Design the union nut that locks a tether's plug into a sewer crawler. It is undone on site, often, and goes ahead of the housing when the crawler is hauled out backward. Datum: the housing's end face, 62 mm across.

- Housing, inward: 54 mm seal bore to 5.5 mm, aluminium M52 x 2 thread to 19 mm, undercut 52.4 mm across to 22 mm. The plug's flange, 46.9 mm across, lies at 20.05 mm and must be held.
- Backward, inside the cap: the plug's barrel, 28 mm across to 12 mm, then its neck, 20 mm to 20 mm. Neither may turn with the cap.
- From 20 mm on, a ground steel tube, 15.96 mm across, leaves through the cap. It carries an O-ring at 30 mm and needs side support.
- Loads: 3000 N back on the flange; 1500 N across the tube, 144 mm back.
- Grit and 5 m of water.
- 150 a year.

Two jobs meet here: a nut that turns freely, and a bearing for the tube.

The spigot is 20 mm long, so the cap's shoulder meets the housing just before it touches the flange, and the plug isn't dragged round. It engages 5.5 turns of M52 x 2. An O-ring in a 5 mm land keeps the water from the thread. Aluminium on aluminium would gall with frequent use, so the cap is stainless 304, screwed in with isolating paste.

Outside, it is 40 mm long and tapers from 62 to 22 mm over the last 38, so it rides over pipe joints when hauled backward. Two flats, 36 mm apart, take a spanner. They start 14 mm back, where the cone is still 49.4 mm across. Ended square, each would leave a step up to 6.7 mm high, which faces backward and can catch on a joint. So a 45° ramp rises from each flat toward the housing and runs out on the 62 mm band, 1 mm short of the shoulder. The ramps leave 2.8 mm of wall over the 42 mm bore.

The tube sits in a 16 mm bore 19.5 mm long, the length left behind the plug's neck. Under the full side load, the pressure at its mouth peaks near 205 MPa, about where 304 yields. The wall is only 3 mm there, so the mouth may bed in; a proof pull must show how much.

The model, in build123d:

```python
"""Rear cap."""

from build123d import *

CORD_GROOVE_W = 2
CORD_GROOVE_H = 1.15
EDGE = 0.5  # lead-in chamfer
CAMERA_D = 62
NECK_L = 52
DRUM_L = 38
TAIL_L = NECK_L + DRUM_L
TAIL_SEAT = 60
MOUTH_THREAD = 52
TAIL_MOUTH_D = 54
SPIGOT_L, SPIGOT_LAND, SPIGOT_RELIEF, SPIGOT_RELIEF_D, CAP_SEAL_AT = 20, 5, 3, 49, -2.5
CAP_L, CAP_BAND, CAP_TIP_D, CAP_FLATS, CAP_FLATS_FROM = 40, 2, 22, 36, 14
CAP_OUTSIDE = [(MOUTH_THREAD, -SPIGOT_L, 1.3), (MOUTH_THREAD, -SPIGOT_LAND), (TAIL_MOUTH_D - 0.06, -SPIGOT_LAND, 0.3), (TAIL_MOUTH_D - 0.06, 0), (CAMERA_D, 0, 0.3), (CAMERA_D, CAP_BAND), (CAP_TIP_D, CAP_L)]
STEM_D = 16
STEM_SUNK = 20
PLUG_BARREL_D, PLUG_BARREL_L, PLUG_NECK_D = 28, 42, 20  # the plug's barrel and neck stand still while the cap turns
CAP_BORE, CAP_BORE_END, CAP_STEP, CAP_FLOOR = 42, 7, TAIL_SEAT + PLUG_BARREL_L - TAIL_L + 0.5, CAP_L - STEM_SUNK + 0.5
CAP_INSIDE = [(CAP_BORE, -SPIGOT_L, EDGE), (CAP_BORE, CAP_BORE_END), (PLUG_BARREL_D + 1, CAP_STEP), (PLUG_NECK_D + 0.5, CAP_STEP), (PLUG_NECK_D + 0.5, CAP_FLOOR), (STEM_D, CAP_FLOOR, 0.8), (STEM_D, CAP_L, 0.8)]


def section(outside, inside=None):
    """Half section of a turned piece about z. A corner is (diameter, z); a third number is its chamfer or, if negative, its radius."""
    inside = inside or [(0, outside[0][1]), (0, outside[-1][1])]
    corners = outside + inside[::-1]
    with BuildSketch(Plane.XZ, mode=Mode.PRIVATE) as half:
        with BuildLine():
            Polyline([(c[0] / 2, c[1]) for c in corners], close=True)
        make_face()
        for d, z, size in (c for c in corners if len(c) == 3):
            corner = half.vertices().sort_by_distance((d / 2, z, 0))[0]
            chamfer(corner, size) if size > 0 else fillet(corner, -size)
    return half.sketch


def band(d0, d1, z0, z1):
    """Half section of a ring or groove."""
    return section([(d1, z0), (d1, z1)], [(d0, z0), (d0, z1)])


def seal_groove(bore, at):
    """Groove for an O-ring that seals against this bore."""
    return band(bore - 2 * CORD_GROOVE_H, bore + 1, at - CORD_GROOVE_W / 2, at + CORD_GROOVE_W / 2)


with BuildPart() as cap:
    revolve(section(CAP_OUTSIDE, CAP_INSIDE), Axis.Z)
    revolve(seal_groove(TAIL_MOUTH_D, CAP_SEAL_AT), Axis.Z, mode=Mode.SUBTRACT)
    revolve(band(SPIGOT_RELIEF_D, MOUTH_THREAD + 1, -SPIGOT_LAND - SPIGOT_RELIEF, -SPIGOT_LAND), Axis.Z, mode=Mode.SUBTRACT)
    ramp_out = CAP_FLATS / 2 + CAP_FLATS_FROM  # where a 45 degree ramp would reach the shoulder's plane, just outside the cap
    with BuildSketch(Plane.XZ):  # spanner flats, each with its ramp toward the housing
        for side in (1, -1):
            with BuildLine():
                Polyline([(side * x, z) for x, z in ((CAP_FLATS / 2, CAP_L), (CAP_FLATS / 2, CAP_FLATS_FROM), (ramp_out, 0), (ramp_out, CAP_L))], close=True)
            make_face()
    extrude(amount=CAMERA_D / 2, both=True, mode=Mode.SUBTRACT)

result = cap.part
```
